On the back of a prosthetic shin sits a wireless charging coil, and it needs a cover that also guides the charger to the right place by feel. The coil is a potted ring, 26 mm outside, 14.5 inside, 2 mm thick. A magnet disc, 12 x 2 mm, sits in its middle and holds the charger with about 4 N.

Take the centre of the frame's flat pad as datum. There are M3 threads 19 mm above and below it. The coil's lead enters the frame 8 mm above it, through a rubber grommet 10 mm across that stands 0.8 mm proud. The charger's nose fits a round seat of 23 mm. Around the cover, the shin's soft shell has an opening with round ends, which flares outward. Level with the pad it is 38.5 x 56 mm, and reaches from 25.2 mm above the datum to 30.7 mm below it. Coil and magnet are waterproof themselves and are glued into the cover; the cover meets rain, knocks and sweat. Quantity: 2,500 a year.

The charger must couple through the cover, so it is plastic and thin over the coil. I mould it in PC-ABS, which takes knocks.

The outline is a 32 mm disc drawn out to two screw ears, 47 mm long in all, which clears the shell's opening. It is 4.5 mm thick. A pocket 26.6 mm across and 3 mm deep opens at the underside: 2 mm for the coil and 1 mm below it for the grommet and lead. A ring inside, 1 mm thick, centres the coil on its outside and cups the magnet on its inside.

On top, a dish 23 mm across and 0.4 mm deep seats the charger, leaving 1.1 mm over the coil. A groove round the dish and a dimple in its middle can be felt with a finger. The sides have 2 degrees of draft, and the top edge is rounded by 1 mm so that it doesn't catch on clothing. The pocket, its ring and the screw holes have 1 degree, because straight walls would drag on the mould's cores. Pocket and ring have their full sizes at the pocket's floor, so the coil keeps 0.15 mm a side round the ring and the magnet 0.1 mm inside it. From there the pocket widens by 0.05 mm a side over its 3 mm, and the ring thins to 0.93 mm at its free edge. The screw holes widen from 3.4 mm at the frame to 3.5 mm under the heads.

The model, in build123d:

```python
"""Charger cover. The origin is the centre of the frame's pad; y points up the shin, z out of it."""

import math
from collections import namedtuple
from build123d import *

Bore = namedtuple("Bore", "at along d depth thread pitch sink fit flat point", defaults=(0, 0, 0, False, False, False))
PITCH = {1.6: 0.35, 2.5: 0.45, 3: 0.5, 4: 0.7, 5: 0.8, 6: 1, 8: 1.25}
UP = (0, 0, 1)
DOWN = (0, 0, -1)
SIDES = (1, -1)
BASED = (Align.CENTER, Align.CENTER, Align.MIN)


def sin(degrees):
    return math.sin(math.radians(degrees))


def cos(degrees):
    return math.cos(math.radians(degrees))


def tan(degrees):
    return math.tan(math.radians(degrees))


DRAFT = 1
SINK = 2.24  # head of an ISO 10642 screw, in diameters
CHARGER_D, CHARGER_SPAN, CHARGER_T, CHARGER_EAR, CHARGER_DISH, COIL_D, COIL_T = 32, 38, 4.5, 4.5, (23, 0.4), 26, 2
COIL_BORE = 14.5
HOLD_MAGNET_D = 12
CHARGER_RING, CHARGER_DOT = (26, 0.8), 3  # a groove round the dish (diameter, width) and a dimple in it


def belt(a, ra, b, rb, plane=Plane.XY):
    """Two circles and the straight flanks between them."""
    way = math.degrees(math.atan2(b[1] - a[1], b[0] - a[0]))
    turn = math.degrees(math.acos((ra - rb) / math.dist(a, b)))
    spot = lambda c, r, angle: (c[0] + r * cos(angle), c[1] + r * sin(angle))
    with BuildSketch(plane) as sketch:
        with BuildLine():
            ThreePointArc(spot(a, ra, way + turn), spot(a, ra, way + 180), spot(a, ra, way - turn))
            Line(spot(a, ra, way - turn), spot(b, rb, way - turn))
            ThreePointArc(spot(b, rb, way - turn), spot(b, rb, way), spot(b, rb, way + turn))
            Line(spot(b, rb, way + turn), spot(a, ra, way + turn))
        make_face()
    return sketch.sketch


def pitch_of(hole):
    return hole.pitch or PITCH[hole.d]


def drill(*holes):
    """Cuts the holes in the piece that is being built."""
    for hole in holes:
        with Locations(Plane(hole.at, z_dir=hole.along)):
            if hole.thread < hole.depth:
                Cylinder((hole.d - pitch_of(hole) if hole.thread else hole.d) / 2, hole.depth, align=BASED, mode=Mode.SUBTRACT)
            if hole.thread:
                Cylinder(hole.d / 2, hole.thread, align=BASED, mode=Mode.SUBTRACT)
            if hole.point:
                with Locations((0, 0, hole.depth)):
                    Cone(hole.d / 2, 0, hole.d / 2 * tan(20), align=BASED, mode=Mode.SUBTRACT)
            if hole.sink:
                end = hole.d / (2 if hole.flat else 4)
                Cone(hole.sink / 2, end, hole.sink / 2 - end, align=BASED, mode=Mode.SUBTRACT)


def charger_outline():
    with BuildSketch() as sketch:
        for side in SIDES:
            add(belt((0, 0), CHARGER_D / 2, (0, side * CHARGER_SPAN / 2), CHARGER_EAR))
    return sketch.sketch


with BuildPart() as cover:
    extrude(charger_outline(), CHARGER_T, taper=2 * DRAFT)
    fillet(cover.faces().sort_by(Axis.Z)[-1].edges(), 1)
    drill(Bore((0, 0, CHARGER_T), DOWN, *CHARGER_DISH))  # seats the charger
    slant = tan(DRAFT)  # the mould's cores leave the pocket and its ring downward, the screw holes upward
    Cone(COIL_D / 2 + 0.3 + (COIL_T + 1) * slant, COIL_D / 2 + 0.3, COIL_T + 1, align=BASED, mode=Mode.SUBTRACT)
    with Locations(*[(0, s * CHARGER_SPAN / 2, 0) for s in SIDES]):
        Cone(3.4 / 2, 3.4 / 2 + CHARGER_T * slant, CHARGER_T, align=BASED, mode=Mode.SUBTRACT)
    drill(*[Bore((0, s * CHARGER_SPAN / 2, CHARGER_T), DOWN, 3.4, 0, sink=SINK * 3) for s in SIDES])  # only the countersinks
    with Locations((0, 0, 1)):  # centres the coil and cups the magnet
        Cone(COIL_BORE / 2 - 0.15 - COIL_T * slant, COIL_BORE / 2 - 0.15, COIL_T, align=BASED)
        Cone(HOLD_MAGNET_D / 2 + 0.1 + COIL_T * slant, HOLD_MAGNET_D / 2 + 0.1, COIL_T, align=BASED, mode=Mode.SUBTRACT)
    with BuildSketch(Plane.XY.offset(CHARGER_T)):
        Circle(sum(CHARGER_RING) / 2)
        Circle((CHARGER_RING[0] - CHARGER_RING[1]) / 2, mode=Mode.SUBTRACT)
    extrude(amount=-CHARGER_DISH[1], mode=Mode.SUBTRACT)
    drill(Bore((0, 0, CHARGER_T), DOWN, CHARGER_DOT, CHARGER_DISH[1] + 0.15))

result = cover.part
```
